- Closes the hand-drive opening of an electric valve actuator. When the mains fails, someone takes it out with bare fingers, works the valve with a hexagon key, and puts it back.
- Opening, with heights from the cover's outer face: a round hole through a 3 mm aluminium wall, Ø16 outside and widening to Ø16.3 inside. The face round it is flat to Ø36. Behind the wall there is free room to Ø26.
- Drive shaft: Ø10, on the hole's axis, its end 8.1 mm below the outer face. It turns whenever the motor runs and must not be touched.
- Load: only the push and pull of a hand. It must stay in place in any attitude.
- Surroundings to 50 °C, dust and water jets to IP65; greased gears inside.
- 3,000 a year.

The plug has to seal a plain hole, hold itself there and come out without a tool, so I make it as one piece of moulded nitrile rubber, which also stands the grease.

- **Seal.** The stem is Ø16.8 in a hole of Ø16 to 16.3, so it is squeezed all round. A Ø26 flange covers the hole's edge by 5 mm. Nothing pierces the plug.
- **Hold.** A Ø17.6 bead catches behind the 3 mm wall. The stem's end tapers to Ø14.8, so it finds the hole.
- **Hollow stem.** Rubber bends easily but hardly compresses. With a core of about Ø12, the stem can fold inward as the bead passes. The same give lets the bead strip from the mould.
- **Depth.** The stem ends 6 mm below the face, 2.1 mm short of the turning shaft.
- **Grip.** The flange stands 4 mm high, enough for fingertips at its rim. A raised ring surrounds a blind recess in the middle.

The model, in CadQuery:

```python
"""Plug."""

import cadquery as cq

SKIN = 3
PORT_D = 16  # for the hand key, under the plug
PLUG_D, PLUG_T = 26, 4

r, stem = PLUG_D / 2, PORT_D / 2 + 0.4
bead = [(stem - 1, -6), (stem + 0.4, -SKIN - 1), (stem + 0.4, -SKIN - 0.5), (stem, -SKIN - 0.1)]  # catches behind the cover
grip = [(5.8, PLUG_T), (5.2, PLUG_T + 1.5), (2.8, PLUG_T + 1.5), (2.4, PLUG_T - 1)]  # a raised ring round a blind hole
plug = (
    cq.Workplane("XZ")
    .polyline([(0, 0), (stem - 2.5, 0), (stem - 2.3, -6), *bead, (stem, 0), (r, 0), (r - 0.2, PLUG_T - 1), (r - 1.2, PLUG_T),
               *grip, (0, PLUG_T - 1)])
    .close()
    .revolve(360, (0, 0, 0), (0, 1, 0))
)

result = plug
```
